- Holds a plastic sleeve central on the steel tube inside a robot's forearm.
- Tube: 25 mm outside diameter. Sleeve: ABS, 40 mm inside diameter. Both are straight here and share one axis.
- A sensor cable, 3 mm thick, runs along the tube with its centre 15 mm from the axis. It is laid before the sleeve goes on.
- A guest may lean on the sleeve with 200 N right over one ring.
- The ring is bonded to tube and sleeve, indoors.
- Each robot has two forearms with two rings apiece, so 600 are needed a year.

This is a flat washer with a passage for a cable, so sheet cut on a router is the cheapest form. A 4 mm cutter fits the slot. A laser would melt the edge of ABS and give off hydrogen cyanide. ABS matches the sleeve and bonds to it with the same glue.

The outside is 39.6 mm and the bore 25.4, which leaves 0.2 mm for glue at each. A slot 5 mm wide opens from the bore out to a radius of 17. The cable fills 13.5 to 16.5, so it lies free, and 2.8 mm of ring still closes the outside. The ring stays in one piece and can be pushed along the tube over the cable.

At 3 mm thick, 200 N presses on the bore with 200 / (3 × 25.4) = 2.6 MPa, far below what ABS bears. No finish is needed, as the sleeve hides it.

The model, in CadQuery:

```python
"""Forearm ring."""

import cadquery as cq

BOND = 0.2  # glue line
FORE_D = 44
SLEEVE_WALL = 2
TUBE_D = 25
CENTRING_T = 3
CENTRING_SLOT = 5
ARM_LANE = TUBE_D / 2 + 2.5  # of the distance sensor's lead, from the tube's axis
sleeve_d = FORE_D

ring = (
    cq.Workplane("XY")
    .circle(sleeve_d / 2 - SLEEVE_WALL - BOND)
    .circle(TUBE_D / 2 + BOND)
    .extrude(CENTRING_T)
    .center(-TUBE_D / 2, 0)
    .slot2D(2 * (ARM_LANE + 2 - TUBE_D / 2), CENTRING_SLOT)
    .cutBlind(CENTRING_T)
)

result = ring
```
